On a small tracked carrier, each drive sprocket hangs outside an upright motor plate. The track's pull tries to twist that plate toward the front. A stiffener is needed between the plate and the chassis.

Dimensions are from the machine's centre plane (x) and the rear face of a cross tube (y, rearward).
- Chassis plate: outer face at x = 167. Its lower edge lies 2 mm above the cross tube's mid-height and begins to rise at y = 82.
- Motor plate: inner face at x = 280, starting at y = 12.
- Cross tube: 60 mm high, running across at y = 0, through the chassis plate and welded to it.
- Sprocket: centred at x = 360, pulling forward with up to 12 kN.
- Motor screw heads start at y = 157 on the motor plate's inner face and need to stay free.
- A roller bolt passes through the motor plate in a 30 mm hole, whose top is 6 mm below the tube's mid-height.
- Mud, stones and rain. 40 a year.

The pull acts forward, outside the plate, so the twist lies in the horizontal plane. A flat plate lying in that plane resists it edge-on, so 8 mm of S355 is enough and nothing needs folding. I laser-cut it and weld it to the tube, chassis and motor plate.

It spans the 113 mm between the two uprights, less 1 mm of play. Along the motor plate it runs back 147 mm, which stops 10 mm short of the motor's screw heads. At the chassis it runs back only 72 mm, because beyond 82 mm the chassis plate's edge rises away from it. The rear edge is a straight slant between those points.

I set it just above the tube's mid-height, where it clears the roller bolt's hole by 10 mm. That is 2 mm above the chassis plate's lower edge, so the seam there gets its full fillet on top and only a thin bead below. Turned over, the flat plate is its own mirror image, so one cut part serves left and right.

At the full 113 mm it would jam between the uprights, so it is 112 mm wide, with 0.5 mm free on each side. A sharp front corner at the chassis would run into the weld between tube and chassis plate and hold the gusset off the tube. I take 12 mm off that corner at 45°, which leaves 60 mm of seam along the chassis.

CAD program (CadQuery, mm):

```python
"""Gusset. x is measured from the machine's centre plane; the cross tube's rear face is at y = 248, and z = 0 is the gusset's underside."""

import cadquery as cq

TRACK_X = 360
FRAME_W = 130
MOTOR_PLATE_T = 15
GUSSET_T = 8
GUSSET_ROOT = 320
GUSSET_TIP = 395
GUSSET_PLAY = 1  # between the chassis plate and the motor plate, half on each side
GUSSET_SNIPE = 12  # clears the weld between tube and chassis plate
CHASSIS_X = 152
CHASSIS_T = 15
CROSS_YS = (-150, 198)
CROSS_W = 100
CROSS_L = 2 * TRACK_X - FRAME_W

inner = CHASSIS_X + CHASSIS_T + GUSSET_PLAY / 2
outer = CROSS_L / 2 - MOTOR_PLATE_T - GUSSET_PLAY / 2
front = CROSS_YS[1] + CROSS_W / 2

gusset = (
    cq.Workplane("XY")
    .polyline([
        (inner + GUSSET_SNIPE, front),
        (outer, front),
        (outer, GUSSET_TIP),
        (inner, GUSSET_ROOT),
        (inner, front + GUSSET_SNIPE),
    ])
    .close()
    .extrude(GUSSET_T)
)

result = gusset
```
